A dancing doll needs a head with a plain, ordinary face that reads from across a table and is no caricature. It is fixed for good to a wooden neck with a flat top 13 mm across; the neck's bore is 6 mm in diameter and 8.5 mm deep, with its axis 1.2 mm behind the neck's centre. A felt hat is glued on top, its brim's underside about 26 mm above the neck and tilted 10° to one side. The doll bobs 12 mm up to five times a second on a weak spring drive, so every gram counts. It lives in dry rooms and is handled when packed. The workshop makes 500 dolls a year.

Maple holds fine carved detail and turns cleanly, so the head and its peg are one turned piece. The peg is 5.9 mm in diameter and 8 mm long, which leaves room for glue round it and 0.5 mm below it. The head's foot, about 11 mm across, rests on the neck's flat.

The skull is an egg 23.6 mm wide and 26 mm high. Its upper half is a sphere of 11.8 mm radius, so the hat sits equally well at a tilt and needs no angled flat.

The face is carved with a ball mill: a sunken plane from which nose, brows, cheeks, mouth and chin stand up, with two deeper sockets from which the eyes do. None rises beyond the turned egg, so the cutter only removes wood from the front. Relief alone shows the features, and one plain coat of paint covers all but the peg, the foot and the spot under the hat where it is glued, which stay bare for the glue.

The part in CadQuery (millimetres):

```python
"""Head. Turned to an egg, then carved in front with plain features.

The origin lies on the peg's axis at the egg's widest line, 14.3 mm above the neck's flat top; z points up and the face looks toward -y.
NECK_TOP (radius, height) and HEAD_Z give heights above the table on which the toy stands.
"""

from math import cos, exp, radians, sin, sqrt
import cadquery as cq

NECK_TOP = (6.5, 225.5)
NECK_PEG = 6
NECK_PEG_L = 8
HEAD_Z, HEAD_R, HEAD_CHIN = 239.8, 11.8, 16.1
FACE = [
    (0, -1.5, 9, 9, -2.8),  # plane of the face
    (0, -1.6, 1.6, 1.3, 2.0),  # tip of the nose
    (0, 1.2, 1.1, 2.4, 1.3),  # bridge
    (3.9, 5.2, 2.6, 0.9, 0.8),  # brow
    (3.9, 3.0, 2.3, 1.5, -1.5),  # eye socket
    (3.9, 2.9, 1.3, 0.8, 1.3),  # eye
    (5.2, -1.8, 2.3, 2.2, 1.0),  # cheek
    (0, -5.4, 3.2, 1.6, 1.1),  # mouth
    (0, -5.4, 3.0, 0.6, -1.3),  # line of the lips
    (0, -9.6, 3.0, 1.6, 1.0),  # chin
]


def skull_radius(z):
    """The turned egg, from its widest line."""
    return HEAD_R * sqrt(max(1 - (z / (HEAD_R if z > 0 else HEAD_CHIN)) ** 2, 0))


def face_relief(x, z):
    return sum(rise * exp(-((x - at) / w) ** 2 - ((z - height) / h) ** 2) for off, height, w, h, rise in FACE for at in {off, -off})


HEAD_FOOT, HEAD_TOP = NECK_TOP[1] - HEAD_Z, HEAD_R - 0.05

heights = [HEAD_FOOT + 0.65 * k for k in range(36)] + [8.9, 9.55, 10.15, 10.7, 11.15, 11.5, HEAD_TOP]
bearings = [*range(-60, 60, 5), *range(60, 300, 15)]
back = bearings.index(180)
turns = [(b - 180) % 360 for b in bearings[back:] + bearings[:back]] + [360]

sections = []
for z in heights:
    r, points = skull_radius(z), []
    for bearing in bearings:
        x, front = r * sin(radians(bearing)), max(cos(radians(bearing)), 0)
        points.append(cq.Vector(x, -r * cos(radians(bearing)) - min(face_relief(x, z), 0) * front * r / HEAD_R, z))
    outline = cq.Edge.makeSpline(points[back:] + points[:back], periodic=True, parameters=turns)
    sections.append(cq.Wire.assembleEdges([outline]))

head = cq.Workplane(obj=cq.Solid.makeLoft(sections))
peg = cq.Workplane("XY", origin=(0, 0, HEAD_FOOT)).circle((NECK_PEG - 0.1) / 2).extrude(-NECK_PEG_L)

result = head.union(peg)
```
